This part closes the rear of a 14 mm air cylinder at 8 bar, lets the air in and out, and stops the returning piston, which lands with 1.2 kN on a ring face up to 13.7 mm across, ahead of a boss 7.9 mm across and 2.4 mm long. Measured rearward from the landing plane, the bore widens by a 30° cone from 0.4 mm ahead of it to a 15 mm seat, a 3 mm air drilling crosses that seat at 1.65 mm, 5.5 mm off the axis, and a circlip for a 16 mm bore bears at 5.45 mm. A 13 × 1 mm O-ring must seal the seat behind the air drilling, assembly should need no turning to position, and the yearly number is 4,000.

The air arrives off-centre and the cap may sit at any angle, so a groove runs right round it at the drilling, 1.5 mm wide with a 12.4 mm floor. A 1.4 mm cross hole leads from there into a front recess and so to the piston. The recess is 10 mm across and 3 mm deep, which also clears the piston's boss.

Behind it the O-ring groove has a 13.4 mm floor. In the 15 mm seat that leaves 0.8 mm for a 1 mm cord, a squeeze of one fifth.

The landing load passes through the wall between recess and air groove. Less the cross holes that is about 39 mm², so 1.2 kN gives 31 MPa, easy for 6061-T6. The cap is 5.45 mm long and rests on the circlip. Its coned nose stays 0.1 mm off the bore's cone, so the ring and not the cone fixes the stop. It is turned and grooved from bar, and the air hole is drilled in a jig.

The model, in build123d:

```python
"""Rear cap."""

from math import radians, tan
from build123d import *

body_l = 80
stroke = 20
hole_break = 0.2
coat_room = 0.03  # cylinders and sleeve recesses are cut over size; the anodic layer takes 0.025 back
bore_d = 14
floor_y = 42.5
seat_d = 15
lead_angle, lead_ahead = 30, 0.4  # a cone at each step leads the seal in
clip_margin = 1.7
clip_t = 1
disc_t = 1.7
magnet_t = 2
hub_l = magnet_t + 0.15  # the rod clamps the hub, not the magnet
guide_l = 1.85
piston_land = 0.9
seal_groove_w = 1.85
piston_l = hub_l + guide_l + seal_groove_w + 2 * piston_land
cap_y = floor_y + disc_t + piston_l + stroke
clip_y = body_l - clip_margin - clip_t
cap_d, cap_l = seat_d - 0.06, clip_y - cap_y
cap_float = 0.1  # the air holds the cap on its circlip, this far off the cone
cap_air_d, cap_air_z, cap_air_w = 12.4, 0.9, 1.5
cap_groove_d = 13.4
cap_groove_z = 3.2
cap_groove_w = 1.3
cap_recess_d, cap_recess_depth = 10, 3
cap_hole_d, cap_hole_z = 1.4, cap_air_z + cap_air_w / 2
lead_slope = tan(radians(lead_angle))
honed_d = bore_d + coat_room
UP = (Align.CENTER, Align.CENTER, Align.MIN)


def into(mouth, direction):
    return Plane(origin=mouth, z_dir=direction).location


def cap_profile():
    """(radius, z) of the cap's outside, from the face that stops the piston."""
    nose = honed_d / 2 + (lead_ahead - cap_float) * lead_slope
    return [(nose, 0), (cap_d / 2, (cap_d / 2 - nose) / lead_slope), (cap_d / 2, cap_l - hole_break), (cap_d / 2 - hole_break, cap_l)]


with BuildPart() as cap:
    with BuildSketch(Plane.XZ):
        Polygon((0, 0), *cap_profile(), (0, cap_l), align=None)
        for d, z, width in ((cap_air_d, cap_air_z, cap_air_w), (cap_groove_d, cap_groove_z, cap_groove_w)):
            with Locations((d / 2, z)):
                Rectangle(cap_d, width, align=Align.MIN, mode=Mode.SUBTRACT)
    revolve(axis=Axis.Z)
    Cylinder(cap_recess_d / 2, cap_recess_depth, align=UP, mode=Mode.SUBTRACT)
    with Locations(into((0, 0, cap_hole_z), (1, 0, 0))):
        Cylinder(cap_hole_d / 2, cap_d, mode=Mode.SUBTRACT)

result = cap.part
```
